In the gearbox of a floor-cleaning robot, one piece must take the drive from a worm and pass it to an output gear. The single-start acetal worm has module 0.5 and a 5 mm pitch diameter. Its axis lies 10 mm from this piece's shaft and 7 mm above the gearbox's bearing face. The acetal output gear has 38 teeth of module 0.5, is 14.25 mm away, and its teeth span 0.5 to 3.5 mm above that face.

The knurled steel shaft is 2 mm thick and must turn with this piece: it drives the side brushes, which take 4.7 mN m. The ceiling is 10.5 mm above the face. The worm turns at 7,500 rpm and this piece at 250 rpm, greased, with 17 mN m in normal running and 58 mN m when the motor stalls. The maker needs 200,000 a year.

The speeds ask for 30 teeth at the worm, a 15 mm pitch diameter that suits the 10 mm centres. The 14.25 mm distance to the output gear leaves a 19-tooth pinion. Moulding both as one piece keeps the torque between them out of the shaft joint.

Both mates are acetal, so this piece is nylon: unlike plastics wear each other less. At stall the pinion tooth carries 58 / 4.75 = 12 N, about 26 MPa in bending over the 3 mm mesh.

The pinion is 5.5 mm long and the wheel's face 3 mm. The wheel is recessed round its hub to avoid a thick section. The hub ends 0.3 mm below the ceiling. The last 5 mm of the bore are straight at 1.97 mm and grip the knurls; the rest is drafted.

The teeth are straight, so they leave the mould without turning. Under the worm's 5.7° lead they touch only near mid-face, and wear needs testing.

The part in CadQuery (millimetres):

```python
"""Worm wheel. The shaft's axis is z, and the gearbox's bearing face lies at z = 31."""

from math import acos, cos, degrees, pi, radians, sin, tan
import cadquery as cq

FINE_DRAFT = 0.6
LEAD_IN = 0.3
SHAFT_PRESS = 1.97
SEAT = 5
MODULE, PRESSURE_ANGLE, BACKLASH, FACE = 0.5, 20, 0.08, 3
WHEEL_TEETH = 30
PINION_TEETH = 19
GEAR_HUB = 5
SPLIT = 38
GEAR_FLOOR = 31
GEAR_CEILING = 41.5
HUB_END = GEAR_CEILING - 0.3


def level(z):
    return cq.Workplane("XY", origin=(0, 0, z))


def lean(height, angle=FINE_DRAFT):
    return height * tan(radians(angle))


def polar(r, angle):
    return r * cos(radians(angle)), r * sin(radians(angle))


def turned(*corners):
    """Revolves the (r, z) corners about z."""
    return cq.Workplane("XZ").polyline(corners).close().revolve(360, (0, 0, 0), (0, 1, 0))


def peg(d, root, tip):
    """A drafted round boss or core that is d across at its tip."""
    return turned((0, root), (d / 2 + lean(abs(tip - root)), root), (d / 2, tip), (0, tip))


def bore(d, mouth, end, land):
    """The core of a hole with a lead-in at its mouth; it is straight only over the land at its end, and drafted before."""
    way = 1 if end > mouth else -1
    r = d / 2 + lean(abs(end - mouth) - land)
    return turned(
        (0, mouth),
        (r + LEAD_IN, mouth),
        (r, mouth + way * LEAD_IN),
        (d / 2, end - way * land),
        (d / 2, end),
        (0, end),
    )


def involute(angle):
    return tan(angle) - angle


def half_tooth(r, teeth, module):
    """Half the angle, in degrees, that a tooth takes at radius r."""
    pitch_r = module * teeth / 2
    base_r = pitch_r * cos(radians(PRESSURE_ANGLE))
    at_pitch = (pi - BACKLASH / MODULE) * module / (4 * pitch_r)
    return degrees(at_pitch + involute(radians(PRESSURE_ANGLE)) - involute(acos(min(base_r / r, 1))))


def toothed_outline(plane, teeth, flank):
    """Teeth from three (r, half angle) points of a flank; the first tooth lies on +x."""
    outline = plane
    for k in range(teeth):
        at = k * 360 / teeth
        rise = [polar(r, at - half) for r, half in flank]
        fall = [polar(r, at + half) for r, half in flank[::-1]]
        outline = outline.lineTo(*rise[0]) if k else outline.moveTo(*rise[0])
        outline = outline.threePointArc(*rise[1:]).lineTo(*fall[0]).threePointArc(*fall[1:])
    return outline.close()


def spur_outline(plane, teeth, module=MODULE):
    radii = [module * (teeth / 2 + k) for k in (-1.25, 0, 1)]
    return toothed_outline(plane, teeth, [(r, half_tooth(r, teeth, module)) for r in radii])


pinion = spur_outline(level(GEAR_FLOOR), PINION_TEETH).extrude(SPLIT - FACE / 2 - GEAR_FLOOR)
wheel = (
    spur_outline(level(SPLIT - FACE / 2), WHEEL_TEETH)
    .extrude(FACE)
    .union(pinion)
    .cut(peg(MODULE * WHEEL_TEETH - 3.6, SPLIT + FACE / 2, SPLIT - 0.3))
    .union(peg(GEAR_HUB, SPLIT - 0.3, HUB_END))
    .cut(bore(SHAFT_PRESS, GEAR_FLOOR, HUB_END, SEAT))
)

result = wheel
```
